- Job: carry the push of a spring O-ring onto the glass end of a tap's barrel, and turn with the plug so that the tap's nut isn't dragged round.
- Datum: the barrel's end face. It is flat from about 13.3 to 17 mm in diameter.
- Plug's tail: M10 through the middle, with a keyway 3 mm wide whose floor lies 3.2 mm from the axis. The tail slides through by up to 1.5 mm as the tap wears.
- O-ring: 10 × 3, on the side away from the glass.
- Motion: a quarter turn against the glass, thousands of times, unlubricated.
- Room: 25 mm across, 3 mm thick.
- 0 to 110 °C, autoclave, traces of solvent.
- 3,000 a year.

The rubbing face runs dry on glass, which points to PTFE. The washer is turned and parted from rod, then its keyed hole is milled.

It is 19.5 mm across, so it covers the barrel's flat face and the whole O-ring, and 2.5 mm thick. The 10.2 mm hole slides over the M10 tail. An inward key 2.8 mm wide has 0.1 mm of play on each side in the 3 mm keyway. Its tip is 3.5 mm from the axis, 0.3 mm clear of the keyway's floor, so the key drives by its flanks and never lifts the washer off centre.

A milling cutter can't leave sharp inside corners. Round reliefs of 1 mm radius at the key's root give it room and let the key's flanks stay straight to their full depth.

The part in FreeCAD (millimetres):

```python
"""Washer."""

import math

import FreeCAD as App
import Part
from FreeCAD import Vector

WASHER_D, WASHER_T = 19.5, 2.5
WASHER_HOLE, KEY_W, KEY_H, KEY_ROOT_X, KEY_ROOT_R = 10.2, 2.8, 1.6, 4.8, 1


def washer_hole():
    r = WASHER_HOLE / 2
    origin, z_dir = Vector(0, 0, 0), Vector(0, 0, 1)

    def polar(radius, angle):
        a = math.radians(angle)
        return Vector(radius * math.cos(a), radius * math.sin(a), 0)

    # angles on the hole's circle where the key and its reliefs meet it
    root_y = KEY_W / 2 + KEY_ROOT_R
    root_dist = math.hypot(KEY_ROOT_X, root_y)
    root_angle = math.degrees(math.atan2(root_y, KEY_ROOT_X))
    spread = math.degrees(
        math.acos((r**2 + root_dist**2 - KEY_ROOT_R**2) / (2 * r * root_dist))
    )
    key_angle = math.degrees(math.asin(KEY_W / 2 / r))
    a1, a2 = root_angle - spread, root_angle + spread

    key_low = Vector(r - KEY_H, -KEY_W / 2, 0)
    key_high = Vector(r - KEY_H, KEY_W / 2, 0)
    root_out = root_dist + KEY_ROOT_R

    edges = [
        Part.makeLine(key_low, key_high),
        Part.makeLine(key_high, polar(r, key_angle)),
        Part.makeCircle(r, origin, z_dir, key_angle, a1),
        # reliefs at the key's root
        Part.Arc(polar(r, a1), polar(root_out, root_angle), polar(r, a2)).toShape(),
        Part.makeCircle(r, origin, z_dir, a2, 360 - a2),
        Part.Arc(polar(r, -a2), polar(root_out, -root_angle), polar(r, -a1)).toShape(),
        Part.makeCircle(r, origin, z_dir, 360 - a1, 360 - key_angle),
        Part.makeLine(polar(r, -key_angle), key_low),
    ]
    return Part.Face(Part.Wire(edges))


washer = Part.makeCylinder(WASHER_D / 2, WASHER_T)
washer = washer.cut(washer_hole().extrude(Vector(0, 0, WASHER_T)))

result = washer
Part.show(result)
```
